The rear of the slewing deck needs a plate that closes it and carries the counterweight. Twenty a year.

From the deck's centre line and the top of its floor: the floor reaches 620 to each side, and the deck's top is 200 up. Two lengthwise girders meet your plate, with outer faces at 282. Side sheets stand at 1,272, inner faces. Walkway sheets cover the top from 450 outward; between girder and walkway it is open. Outside the floor the underside is open too.

The counterweight is a steel slab, 2,500 wide and 200 high, that stands flat against your rear face. With all that hangs on it, it weighs 2.2 t, its centre 160 behind that face. It can be drilled and tapped to suit you. Allow three times its weight for rough ground.

Three times 2.2 t is 65 kN, and at 160 mm it tips the slab with 10.4 kN·m about the plate's lower edge. With the bolts at mid-height, 100 up, that is 104 kN in all, or 17 kN for each of six. M24 takes it at 17,000 / 353 = 48 MPa, with another 65,000 / (6 × 353) = 31 MPa in shear.

The plate is S355, 20 thick, laser-cut and welded in: 2,544 long, so that it just fills the space between the side sheets, and 200 high, the deck's full depth.

The six 26 mm holes lie at 360, 750 and 1,050 either side of the centre. At 360 a bolt's head is in the open gap between girder and walkway, where a spanner reaches it from above. The outer four lie beyond the floor and are reached from below. Spread this wide, they also hold the slab's ends against the plate when the deck stops slewing.

The part in CadQuery (millimetres):

```python
"""Deck tail, drawn flat: x runs across the deck from its centre line, y up from the ground, with the floor's top at 1045, and z to the rear."""

import cadquery as cq

CLEAR = {4: 4.5, 6: 6.6, 8: 9, 10: 11, 12: 13.5, 16: 17.5, 20: 22, 24: 26}  # clearance holes, ISO 273 medium
FLOOR_Z = 1020
FLOOR_T = 25
DECK_Z = 1245
SKIRT_T = 8
FLOOR_TOP = FLOOR_Z + FLOOR_T
DECK_HALF = 1280
WEIGHT_BOLT_YS = (-1050, -750, -360, 360, 750, 1050)

REAR_T = 20
WEIGHT_Z = (FLOOR_TOP + DECK_Z) / 2


def make_deck_tail():
    return (
        cq.Workplane("XY", origin=(0, WEIGHT_Z, 0))
        .rect(2 * (DECK_HALF - SKIRT_T), DECK_Z - FLOOR_TOP)
        .pushPoints([(y, 0) for y in WEIGHT_BOLT_YS])
        .circle(CLEAR[24] / 2)
        .extrude(REAR_T)
    )


result = make_deck_tail()
```
